Two AA cells lie side by side in a toy's battery bay, pointing opposite ways. At one end of the bay this part joins the plus of one to the minus of the other.

- Cell axes: 15 mm apart, 7.15 mm above the bay's floor.
- Floor: 1.5 mm thick, with a slot of 3.4 by 0.6 mm under each axis, close to the end wall.
- Door: 15.5 mm above the floor.
- Plus side: two plastic shoulders stand against the end wall, 6.5 mm apart about the cell's axis and 10.8 mm high. They must stay clear, as they keep a reversed cell off.
- Minus side: a coil spring of 5.5 mm is soldered on at the cell's axis and presses with about 5 N.
- Current: 0.45 A on average, 1.3 A at the start.
- It must stay put when cells are changed.
- Quantity: 100,000 a year.

A flat blank can do the whole job, so I stamp it from 0.4 mm brass, which conducts and solders well, and nickel-plate it against tarnish.

Each cell gets a plate 6.2 mm wide. That fits between the shoulders, which are 6.5 mm apart, and gives the 5.5 mm spring a full seat. The strip that joins the plates cannot run low, because the shoulders are in the way. It lies at the door end, 4 mm wide, and starts 11.3 mm above the floor, which clears the shoulders by 0.5 mm. The top edge is at 15.3 mm, just under the door.

A tag 3.2 mm wide runs down from each plate through its slot and 2.3 mm beyond the floor. There its edges are staked outward by 0.45 mm each. The tag is then 4.1 mm wide and cannot come back through a 3.4 mm slot, so no screw or glue is needed.

The model, in build123d:

```python
"""Bridge contact."""

import math
from build123d import *

WALL = 1.5
CELL_PITCH = 15
CONTACT_T = 0.4
CONTACT_W = 6.2
CONTACT_H = 15.3
BRIDGE_W = 4
TAG_W = 3.2
TAG_EAR = 0.45


def outline(corners, inset=0):
    """A sketch through corners (u, v) or (u, v, radius), moved inward by inset."""
    points = [Vector(*corner[:2]) for corner in corners]
    way = math.copysign(1, sum(p.cross(q).Z for p, q in zip(points, points[1:] + points[:1])))
    moved, radii = [], []
    for before, here, after, corner in zip(points[-1:] + points, points, points[1:] + points[:1], corners):
        a, b = (Vector(0, 0, way).cross(side.normalized()) for side in (here - before, after - here))
        moved.append(here + (a + b) * (inset / (1 + a.dot(b))))
        radius = corner[2] if len(corner) > 2 else 0
        radii.append(radius and max(radius - inset * math.copysign(1, a.cross(b).Z * way), 0.5))
    with BuildSketch() as sketch:
        with BuildLine():
            FilletPolyline(*(moved if way > 0 else moved[::-1]), radius=radii if way > 0 else radii[::-1], close=True)
        make_face()
    return sketch.sketch


def contact_outline(plates, length, ear):
    """x runs from the bay's floor to the door, where a bridge joins two plates. Behind the floor, staking throws an ear out of each edge of a tag."""
    half, behind, side = TAG_W / 2, -WALL, CONTACT_W / 2
    stake = [(behind, half), (behind, half + ear), (behind - 1.2, half - ear), (behind - 1.2, half)] if ear else []
    foot = [(0, side, 0.4), (0, half), *stake, (-length, half, 0.6)]
    foot += [(x, -y, *rest) for x, y, *rest in reversed(foot)]
    first, *second = ([(x, at + y, *rest) for x, y, *rest in foot] for at in plates)
    bridge = [(CONTACT_H - BRIDGE_W, plates[0] - side, 0.4), (CONTACT_H - BRIDGE_W, plates[1] + side, 0.4), *second[0]] if second else []
    return [(CONTACT_H, plates[-1] - side, 1.5), (CONTACT_H, plates[0] + side, 1.5), *first, *bridge]


BRIDGE_CONTACT = ([CELL_PITCH / 2, -CELL_PITCH / 2], WALL + 2.3)
ear = TAG_EAR

with BuildPart() as part:
    extrude(outline(contact_outline(*BRIDGE_CONTACT, ear)), amount=CONTACT_T)

result = part.part
```
